Between a hot cylinder and its carburettor sits this part, which carries the mixture across and keeps the heat back. The cylinder's flat face, 14 × 37 mm, reaches 180 °C and has a 9 × 14 mm port, with M5 threads 13.5 mm either side of its centre along the port's long side. The carburettor has a 10 mm bore on the same centre and two M5 screws 15.5 mm either side, at right angles to the first pair; its body reaches up to 17 mm over the cylinder's screws. Carburettor and air filter weigh about 0.2 kg and shake with the engine. We need 30,000 a year.

Aluminium would conduct the heat, and a thermoplastic would creep under hot screws. I compression-mould the part in phenolic, which stays hard at 180 °C.

The two screw pairs cross, so the part is a cross of two levels. A flange 6.5 mm thick takes the cylinder's screws, with its edge 10.5 mm from each screw's centre, because phenolic is brittle. A bar across it rises to 15 mm and meets the carburettor. Screw heads 5 mm high end at 11.5 mm, so they stay 3.5 mm below the bar's top.

Threads in phenolic would chip. The carburettor's screws therefore run into steel nuts, in hexagonal pockets open toward the cylinder. Each nut pulls against 8.5 mm of phenolic in compression. I bond each nut in with a drop of heat-resistant epoxy, kept off its thread, and let it set before the part goes on the cylinder. Without the bond a screw would push its nut out as it starts: the pockets are 0.15 mm wider than the nuts, and the cylinder's face can't back them, because it ends 7 mm from the centre, while the pockets start at 10.7 mm.

The passage tapers from 10.5 to 10 mm, so it never throttles the carburettor and leaves the mould freely.

CAD program (OpenSCAD, mm):

```openscad
// Insulator.

$fn = 96;

CENTRE = [[0, 0]];
CLEAR = 5.5;
PORT_SCREWS = [[0, 13.5], [0, -13.5]];
INSULATOR_L = 15;
INSULATOR_FLANGE = 6.5;
CARB_SCREWS = [[-15.5, 0], [15.5, 0]];
INSULATOR_EDGE = 10.5; // from the centres of the flange's screws to its edge, about two screw diameters

eps = 0.01;

// A round-cornered block that narrows by the draft on its way up.
module pad(length, width, r, height, draft) {
    hull()
        for (x = [-1, 1], y = [-1, 1])
            translate([x * (length / 2 - r), y * (width / 2 - r), 0])
                cylinder(h = height, r1 = r, r2 = r - height * tan(draft));
}

// Cutters of diameter d at z0 that narrow by the draft down to z1.
module bore(points, d, z0, z1, draft) {
    depth = z0 - z1;
    for (p = points)
        translate([p[0], p[1], z1 - eps])
            cylinder(h = depth + 2 * eps, r1 = d / 2 - depth * tan(draft), r2 = d / 2);
}

NUT_FLOOR = 6.5;

end = PORT_SCREWS[0][1] + INSULATOR_EDGE;

// for a steel nut, bonded in with epoxy: 8.15 across flats at the floor, wider at the mouth
floor_flats = 8.15;
mouth = floor_flats + 2 * NUT_FLOOR * tan(0.5);

module nuts() {
    for (p = CARB_SCREWS)
        translate([p[0], p[1], -eps])
            cylinder(h = NUT_FLOOR + eps, d1 = 2 * mouth / sqrt(3), d2 = 2 * floor_flats / sqrt(3), $fn = 6);
}

difference() {
    union() {
        pad(2 * INSULATOR_EDGE, 2 * end, 10, INSULATOR_FLANGE, 1);
        pad(46, 18, 8, INSULATOR_L, 1);
    }
    bore(CENTRE, 10.5, INSULATOR_L, 0, 1);
    bore(PORT_SCREWS, CLEAR + 0.1, INSULATOR_FLANGE, 0, 1);
    bore(CARB_SCREWS, CLEAR + 0.2, INSULATOR_L, NUT_FLOOR, 1);
    nuts();
}
```
